Two of these make the band that holds two hull sections of an underwater vehicle together. Each vehicle has three such joints, so we need 72 a year.

Measure from the joint plane and the hull's axis. Each section ends in a ring with a lip: 7 mm thick at its tip, at 257 mm radius, and 9.7 mm at its root, at 247 mm radius. Beyond the lip the ring stays at 247 mm. The skins begin 24.5 mm to either side, and nothing may stand outside the hull line at 266.5 mm.

A sling lift at 2 g bends the joint; allow 3 kN m. A separate pin takes the twist. The crew opens the joint with a hand key, on deck, in salt water.

Bending of 3 kN m gives a peak of 3·10⁶/(π x 252²) = 15 N/mm round the lips. On the two 15° flanks this spreads the band by 2 x 15 x tan 15° = 8 N/mm, which is 2.0 kN of hoop pull. Two M6 bolts at each split carry it at about 50 MPa, friction left out.

The half is milled from a rolled 316 blank: the threads are used at every breakdown, in salt. The bolts are stainless too and would gall in dry threads, so they go in with fresh medium thread locker each time; a hand key still frees them. It is 48 mm wide and ends flush with the hull. Its groove is 1.5 mm deeper than the lips, and its bore clears the rings by 1.5 mm, so only the flanks touch. A gap of 1.5 mm at each split leaves room to tighten.

The bolts run tangentially. Pockets beside the groove sink their heads under the hull line. There the groove's flank is thinnest, 4.4 mm at its root: 15 N/mm on a 5.75 mm lever bends it to about 27 MPa. Tightening asks more: at 7 N m each bolt pulls about 5.8 kN, and the two press each flank with 2 x 5800/(252 x 2 x tan 15°) = 86 N/mm, friction left out. That bends it to about 153 MPa, where 316 yields at 205, so 7 N m is the most the bolts may get. One end has clearance holes and the other threads, so both halves are alike.

CAD program (build123d, mm):

```python
"""Clamp half. Half a flush V-band: two tangential bolts at one end, their threads at the other. Its outer edges are broken, except those along the bolt pockets: break these by hand."""

import math
from collections import namedtuple
from build123d import *

R = 266.5
RING_BODY = 247
RING_LIP = 257
LIP_TIP, LIP_ROOT = 7, 9.7  # 15 degree flank for the V-band
CLAMP_HALF, CLAMP_BORE, CLAMP_BOLT, CLAMP_LUG, CLAMP_EDGE = 24, 248.5, (257, 17), 18, 0.3
PITCHES = {2.5: 0.45, 3: 0.5, 4: 0.7, 5: 0.8, 6: 1, 8: 1.25, 10: 1.5, 12: 1.75}
CLEARANCE = {2.5: 2.9, 3: 3.4, 4: 4.5, 5: 5.5, 6: 6.6, 8: 9, 10: 11}
CAP_HEAD = {2.5: 4.5, 3: 5.5, 4: 7, 5: 8.5, 6: 10, 8: 13, 10: 16}  # ISO 4762


def facing(point, way):
    return Location(Plane(point, z_dir=way))


def bevelled(points):
    """A third number on a corner is the size of its chamfer."""
    out = []
    for before, here, after in zip([points[-1], *points], points, [*points[1:], points[0]]):
        if len(here) == 2:
            out.append(here)
        else:
            for other in (before, after):
                share = here[2] / math.dist(here[:2], other[:2])
                out.append(tuple(a + (b - a) * share for a, b in zip(here[:2], other[:2])))
    return out


def half_section(points):
    """The (radius, z) outline of a round piece."""
    with BuildSketch(Plane.XZ) as sketch:
        Polygon(*bevelled(points), align=None)
    return sketch.sketch


Bore = namedtuple("Bore", "place d depth through tap pitch thread head sink ream", defaults=(False, 0, 0, 0, None, 0, False))


def cut_holes(piece, places, d, depth, **kind):
    """Cuts a hole at each place, along its -Z, and keeps the list of holes with the piece."""
    hole = Bore(None, d, depth, **kind)
    if not hasattr(piece, "holes"):
        piece.holes, piece.blank = [], piece.part
    piece.holes += [hole._replace(place=place) for place in places]
    r = d / 2
    if hole.head:
        mouth = [(hole.head[0] / 2, 1), (hole.head[0] / 2, -hole.head[1]), (max(r, hole.tap / 2), -hole.head[1])]
    elif hole.sink:
        mouth = [(hole.sink / 2, 2), (hole.sink / 2, 0), (r, r - hole.sink / 2)]
    else:
        mouth = [(max(r, hole.tap / 2), 1)]
    if hole.through:
        end = [(max(r, hole.tap / 2), -depth - 1), (0, -depth - 1)]
    else:
        end = [(hole.tap / 2, -hole.thread), (r, -hole.thread)] if hole.tap else []
        end += [(r, -depth), (0, -depth - 0.6 * r)]
    cutter = Solid.revolve(half_section([(0, mouth[0][1]), *mouth, *end]).face(), 360, Axis.Z)
    with Locations(*places):
        add(cutter, mode=Mode.SUBTRACT)


def drilled(piece, places, d, depth, through=True, **kind):
    cut_holes(piece, places, d, depth, through=through, **kind)


def cleared(piece, places, size, depth, sunk=0):
    """Clearance for a cap screw, with its head sunk so deep."""
    drilled(piece, places, CLEARANCE[size], depth, head=(CAP_HEAD[size] + 1, sunk) if sunk else None)


def tapped(piece, places, size, depth, through=False, pitch=None, head=None):
    pitch = pitch or PITCHES[size]
    core = round((size - pitch) * 20) / 20
    cut_holes(piece, places, core, depth if through else depth + 3 * pitch, through=through, tap=size, pitch=pitch, thread=depth, head=head)


def finished(piece):
    part = piece.part
    part.holes, part.blank = getattr(piece, "holes", []), getattr(piece, "blank", part)
    return part


def flank(radius):
    """Half the width of two lips, face to face, at that radius."""
    return LIP_ROOT + (LIP_TIP - LIP_ROOT) * (radius - RING_BODY) / (RING_LIP - RING_BODY)


CLAMP_FLOOR, CLAMP_GAP = RING_LIP + 1.5, 0.75
VEE = [(CLAMP_BORE, flank(CLAMP_BORE)), (CLAMP_FLOOR, flank(CLAMP_FLOOR)), (CLAMP_FLOOR, -flank(CLAMP_FLOOR)), (CLAMP_BORE, -flank(CLAMP_BORE))]
CLAMP_HALF_SECTION = [(CLAMP_BORE, -CLAMP_HALF), (R, -CLAMP_HALF, CLAMP_EDGE), (R, CLAMP_HALF, CLAMP_EDGE), (CLAMP_BORE, CLAMP_HALF), *VEE]
CLAMP_NOTCH, NOTCH_WALL, LUG_TIP = 11, -CLAMP_BORE - 1, -math.sqrt(R**2 - CLAMP_LUG**2)

with BuildPart() as clamp:
    revolve(half_section(CLAMP_HALF_SECTION), Axis.Z, 180)
    Box(2 * R, 2 * CLAMP_GAP, 3 * CLAMP_HALF, mode=Mode.SUBTRACT)
    with BuildSketch():
        with Locations((-R, CLAMP_GAP), (R, CLAMP_GAP)):
            RegularPolygon(CLAMP_EDGE, 4)
    extrude(amount=CLAMP_HALF, both=True, mode=Mode.SUBTRACT)
    for side in (-1, 1):
        with BuildSketch(Plane.XY.offset(side * CLAMP_NOTCH)):
            with Locations((NOTCH_WALL, CLAMP_LUG)):
                RectangleRounded(40, 110, 2.5, align=(Align.MAX, Align.MIN))
            with Locations((LUG_TIP, CLAMP_LUG)):
                RegularPolygon(CLAMP_EDGE, 4)
        extrude(amount=side * CLAMP_HALF, mode=Mode.SUBTRACT)
    ends = [[facing((s * CLAMP_BOLT[0], CLAMP_GAP, z * CLAMP_BOLT[1]), (0, -1, 0)) for z in (-1, 1)] for s in (-1, 1)]
    cleared(clamp, ends[0], 6, CLAMP_LUG - CLAMP_GAP)
    tapped(clamp, ends[1], 6, 13)

result = finished(clamp)
```
